Between a loader's hub and its sheet-metal rim sits a disc that carries the wheel and gives the parking lock something to catch. Measured from the hub's face: the hub has an 80 mm pilot and five M12 studs on a 114.3 mm circle, tightened by nuts with 60 degree cones; the rim, 3 mm sheet with a 148 mm centre hole, lies on the outboard side, held by five M8 screws on a 170 mm circle midway between the studs, and has an airtight seam at a radius of about 120 mm. An 18 mm plunger comes from inboard at a radius of 109 mm, reaches 7 mm deep with a 1 mm chamfer, and presses with up to 10 kN; the 550 mm tyre may roll 150 mm at most before it drops in. The tyre, centred 35.5 mm outboard, pushes 6.7 kN up and 5.3 kN sideways; 1,200 a year, in mud.

A flat plate will do, given holes in the rim that let mud out of its slots. Dried mud left in them still breaks the 150 mm limit, and the plate's endurance is untested. It is laser cut from 8 mm S355, coned for the nuts, welded to the rim and powder coated, with the cones and the face against the hub masked, since paint there would let the nuts slacken.

Fifteen slots stand on the plunger's circle. One pitch is π x 550 / 15 = 115 mm of roll. Each is 28 mm long round the circle, so an 18 mm plunger has 10 mm in which to drop while the wheel creeps, and 20 mm wide. About 17.5 mm of plate stays between them.

A rim without holes closes the slots from behind, and mud can pack these 8 mm deep pockets and keep the plunger out. With one slot packed the tyre rolls up to 2 x 115 = 230 mm, 80 mm too far. So the rim's designer is asked for a 12 mm hole behind the middle of each slot, through both halves of the rim, which lie back to back there, at a radius of 106 mm and so 8 mm inside the seam: the plunger pushes wet mud out through it, and dried mud is poked out, with the wheels chocked, before the lock is relied on. Until the rim has these holes, mud can make the disc miss the 150 mm limit, and no disc is made.

The thickness lets the plunger enter 7 mm without touching the rim. With its chamfer off, 6 mm bears: 10,000 / (18 x 6) = 93 MPa.

The disc is 270 mm across, so it backs the rim out past the seam, and leaves 16 mm outside the slots. The centre hole is 80.5 mm. The stud holes are 14.5 mm, opened to 19 mm by the cones, which centre the wheel. Its endurance under side load still has to be tested.

The part in OpenSCAD (millimetres):

```openscad
// Wheel disc.

$fn = 96;

WHEEL_BOLT_R = 114.3 / 2;
WHEEL_BOLTS = [for (k = [0:4]) 90 + 72 * k];
CONE_D = 19;
CONE_ANGLE = 60;
WHEEL_BOLT_HOLE = 14.5;
DISC_D = 270;  // it backs the rim out past the airtight seam
DISC_T = 8;
DISC_HOLE = 80.5;
CLAMP_R = 85;
CLAMPS = [for (a = WHEEL_BOLTS) a + 36];
CLAMP_HOLE = 9;
BRAKE_R = 109;
BRAKE_SLOTS = 15;
BRAKE_SLOT_L = 28;
BRAKE_SLOT_W = 20;

coned = true;
eps = 0.01;

module polar(r, angles) {
    for (a = angles)
        rotate(a) translate([r, 0]) children();
}

module brake_slot() {
    hull()
        for (s = [-1, 1])
            translate([0, s * (BRAKE_SLOT_L - BRAKE_SLOT_W) / 2])
                circle(d = BRAKE_SLOT_W);
}

module cone() {
    slope = tan(CONE_ANGLE / 2);
    h = CONE_D / 2 / slope;
    translate([0, 0, DISC_T - h])
        cylinder(h = h + eps, r1 = 0, r2 = CONE_D / 2 + eps * slope);
}

difference() {
    linear_extrude(DISC_T)
        difference() {
            circle(d = DISC_D, $fn = 360);
            circle(d = DISC_HOLE, $fn = 180);
            polar(WHEEL_BOLT_R, WHEEL_BOLTS) circle(d = WHEEL_BOLT_HOLE);
            polar(CLAMP_R, CLAMPS) circle(d = CLAMP_HOLE);
            // for the brake's plunger; the rim needs a 12 mm hole behind each, to let mud out
            polar(BRAKE_R, [for (k = [0:BRAKE_SLOTS - 1]) k * 360 / BRAKE_SLOTS]) brake_slot();
        }
    if (coned)
        polar(WHEEL_BOLT_R, WHEEL_BOLTS) cone();
}
```
